The arm on top of a steering servo turns the output's torque into a pull on the link. Stalled, that is 1.18 N m, or 64 N at a hole 18.5 mm from the axis. Owners also want holes at 13 and 7.5 mm, on either side, each 1.6 mm across.

Measured down from the shaft's end:

- The shaft has a 23-tooth spline, 5.8 mm over the teeth and 5.2 mm at the roots, from 0 to 3.5 mm. Its end is chamfered 0.4 mm.
- The case's collar lies 4.9 mm down and must not be touched.
- An M3 x 6 screw goes into the shaft's end, over a toothed washer 6 mm across and 0.4 mm thick.
- A brass ring surrounds the hub, from 0.4 to 3.3 mm down: 10.6 mm outside, 9.0 mm bore, which widens to 9.6 mm at the lower end.

It works outdoors in mud and knocks. 10,000 a year.

Splined socket, arm and holes come out of one mould in PA6-GF30, with the brass ring laid in it. The hub's end flares into the ring's wider mouth and holds it.

The spline carries 1,180 / 2.75 = 429 N. Over 23 flanks of 0.3 mm and about 2.3 mm of full engagement, that is 27 MPa. The socket is 0.02 mm tight a side, so the arm has no play, and its mouth is chamfered to find the teeth.

A 1.2 mm web rests on the shaft's end, and the screw clamps it there. The washer lies in a 7.4 mm recess.

The arm is 43 x 13.5 x 2.5 mm. With 64 N at the outer hole, bending just outside the hub is only about 12 MPa, which leaves a reserve for knocks. The holes repeat on both sides, and one more lies off the centre line. The hub ends 1.6 mm above the collar.

The part in build123d (millimetres):

```python
"""Horn. Origin: the middle of the arm's underside, 0.4 mm below the shaft's end; z points up.

Z_SHAFT_TOP and Z_HORN are heights above the underside of the servo's case.
"""

from math import cos, pi, sin
from build123d import *

SPLINE_TEETH, SPLINE_D, SPLINE_ROOT_D, SPLINE_LAND = 23, 5.8, 5.2, 0.1  # the shaft's 23-tooth servo spline
SPLINE_GRIP = 0.02
Z_SHAFT_TOP = 42.3
LEAD_IN = 0.3
HORN_L, HORN_W, HORN_T, HORN_R, Z_HORN = 43, 13.5, 2.5, 5.5, 41.9
HORN_HOLES = [(side * r, 0) for side in (-1, 1) for r in (7.5, 13, 18.5)] + [(15.8, 3.6)]
HORN_HOLE_D = 1.6
RING_BORE = 9.0
RING_H = 2.9
RING_KEY = 0.3  # the ring is moulded in, and the hub's end flares into this chamfer
HORN_RECESS_D = 7.4
HORN_WEB = 1.2
HORN_SCREW_CLEAR = 3.2
CUT = Mode.SUBTRACT


def level(z):
    return Plane.XY.offset(z)


def discs(d, z, places=((0, 0),), x=0):
    with BuildSketch(level(z)) as sketch:
        with Locations(*[(x + px, py) for px, py in places]):
            Circle(d / 2)
    return sketch.sketch


def slab(length, width, radius, z, places=((0, 0),)):
    with BuildSketch(level(z)) as sketch:
        with Locations(*places):
            RectangleRounded(length, width, radius)
    return sketch.sketch


def spline(z, grip=0):
    """The serration that carries the horn."""
    with BuildSketch(level(z)) as sketch:
        corners = []
        for k in range(2 * SPLINE_TEETH):
            r, turn = (SPLINE_ROOT_D if k % 2 else SPLINE_D) / 2 - grip, pi * k / SPLINE_TEETH
            corners += [(r * cos(a), r * sin(a)) for a in (turn - SPLINE_LAND / 2 / r, turn + SPLINE_LAND / 2 / r)]
        Polygon(*corners, align=None)
    return sketch.sketch


z_socket = Z_SHAFT_TOP - Z_HORN
with BuildPart() as horn:
    extrude(slab(HORN_L, HORN_W, HORN_R, 0), HORN_T, taper=1)
    fillet(horn.edges().group_by(Axis.Z)[-1], LEAD_IN)
    extrude(discs(RING_BORE, 0), -RING_H)
    extrude(discs(RING_BORE + 2 * RING_KEY, -RING_H), RING_KEY, taper=45)
    extrude(spline(-RING_H, SPLINE_GRIP), RING_H + z_socket, mode=CUT)
    extrude(discs(SPLINE_D + 2 * LEAD_IN, -RING_H), 2 * LEAD_IN, taper=45, mode=CUT)
    extrude(discs(HORN_RECESS_D, HORN_T), HORN_T - z_socket - HORN_WEB, dir=(0, 0, -1), taper=5, mode=CUT)
    extrude(discs(HORN_SCREW_CLEAR, 0), HORN_T, mode=CUT)
    extrude(discs(HORN_HOLE_D, 0, HORN_HOLES), HORN_T, mode=CUT)

result = horn.part
```
